- Closes one end of a conveyor stand, so that nobody reaches the chain and rollers inside. Two per machine, 120 a year.
- Opening: 520 mm wide × 552 mm high between sawn 40 mm square aluminium profiles. Datum: its centre, on the profiles' outer face.
- The upright profiles have a T-slot for M5 nuts in the sides that face each other, with its centre line 20 mm behind the outer face. Use it within 250 mm of mid-height.
- The outside should be smooth and flush, with nothing to undo from there. A fitter can reach in from a door at the stand's side.
- Loads: knocks from shoes and trolleys.
- Dry hall. It comes off only for major service.

Nothing may be undone from outside, so the screws go sideways into the uprights' slots from within. That calls for a pan with side flanges that cover the slots' centre line, 20 mm back. The flanges are 30 mm deep, which leaves 10 mm from the holes' centres to the edge.

The panel is 1.52 mm DC01, laser-cut, folded and powder-coated. It measures 519.4 × 551.4 mm: 0.6 mm less than the opening each way, enough for sawn profiles and narrow enough to look closed. All four edges are folded, as the top and bottom flanges stiffen the face against knocks.

Four 5.5 mm holes, two in each side flange at 190 mm above and below the middle, take M5 screws into nuts in the slots. The nuts can slide up and down, so the holes need no slots of their own. The corners are relieved by 1.5 mm for folding.

CAD program (build123d, mm):

```python
"""Stand end panel."""

import math
from typing import NamedTuple
from build123d import *

X = Vector(1, 0, 0)
SIDES = (-1, 1)
PITCH = {3: 0.5, 4: 0.7, 5: 0.8, 6: 1.0, 8: 1.25, 10: 1.5, 12: 1.75}
CLEAR = {3: 3.4, 4: 4.5, 5: 5.5, 6: 6.6, 8: 9.0, 12: 13.5}


class Bore(NamedTuple):
    """A drilled hole from its mouth along a direction. kind: "clear", "tap" or "ream"; a blind one ends in the drill's point."""
    at: tuple
    along: Vector
    d: float
    depth: float
    kind: str = "clear"
    blind: bool = False
    pitch: float = 0


def corners(x, y):
    return [(i * x, j * y) for i in SIDES for j in SIDES]


THIN = 1.52
RELIEF = 1.5
SAWN_PLAY = 0.6
PANEL_D, PANEL_HOLE_DEEP = 30, 20
PROFILE = 40
STAND_W = 600
CROSS_L = STAND_W - 2 * PROFILE
LOW_RING = 110
DECK_RING = 702
STAND_OPENING = DECK_RING - LOW_RING - PROFILE
STAND_PANEL_SCREW = 190


def pilot(b):
    """The drill that goes before a tap or reamer, and how far it runs on in a blind hole."""
    pitch = (b.pitch or PITCH[b.d]) if b.kind == "tap" else 0
    return (round(b.d - pitch + 0.01, 1), 3 * pitch) if pitch else (b.d - 0.2, 1.5) if b.kind == "ream" else (b.d, 0)


def drill(bores):
    """Cuts the holes from the part being built; threads are plain, at the major diameter."""
    cutters = []
    for b in bores:
        (d, under), mouth = pilot(b), Plane(b.at, z_dir=b.along)
        cutters.append(Solid.make_cylinder(b.d / 2, b.depth, mouth))
        if b.blind:
            cutters += [Solid.make_cylinder(d / 2, b.depth + under, mouth), Solid.make_cone(d / 2, 0, 0.3 * d, mouth.offset(b.depth + under))]
    if cutters:
        add(cutters, mode=Mode.SUBTRACT)


def corner(before, point, after):
    """A corner as a list of one point, or rounded to its radius as the three points of an arc."""
    p, r = Vector(*point[:2]), point[2] if len(point) > 2 else 0
    if not r:
        return [p]
    u, v = (Vector(*before[:2]) - p).normalized(), (Vector(*after[:2]) - p).normalized()
    half = math.acos(u.dot(v)) / 2
    return [p + u * r / math.tan(half), p + (u + v).normalized() * (r / math.sin(half) - r), p + v * r / math.tan(half)]


def outline(points):
    """A face through (x, y) or (x, y, corner radius) points."""
    turns, edges = [corner(points[k - 1], p, points[(k + 1) % len(points)]) for k, p in enumerate(points)], []
    for turn, following in zip(turns, turns[1:] + turns[:1]):
        if len(turn) == 3:
            edges.append(Edge.make_three_point_arc(*turn))
        if (following[0] - turn[-1]).length > 1e-6:
            edges.append(Edge.make_line(turn[-1], following[0]))
    return Face(Wire(edges))


def prism(face, low, high, plane=Plane.XY, mode=Mode.ADD):
    extrude(plane.offset(low) * face, amount=high - low, dir=plane.z_dir, mode=mode)


def fold(width, height, depth):
    """A sheet with its outer face on z = 0 and four flanges folded up at a radius of one thickness; the corners are relieved."""
    t = THIN
    for span, run, plane in ((width, height, Plane.XZ), (height, width, Plane.YZ)):
        a, reach = span / 2, run / 2 - 2 * t - RELIEF
        prism(outline([(-a, depth), (-a, 0, 2 * t), (a, 0, 2 * t), (a, depth), (a - t, depth), (a - t, t, t), (t - a, t, t), (t - a, depth)]), -reach, reach, plane)


STAND_END_PANEL = (CROSS_L - SAWN_PLAY, STAND_OPENING - SAWN_PLAY, PANEL_D)


def stand_flange_holes(size):
    return [Bore((i * size[0] / 2, j * STAND_PANEL_SCREW, PANEL_HOLE_DEEP), -i * X, CLEAR[5], THIN) for i, j in corners(1, 1)]


size = STAND_END_PANEL
holes = stand_flange_holes(STAND_END_PANEL)

with BuildPart() as part:
    fold(*size)
    drill(holes)

result = part.part
```
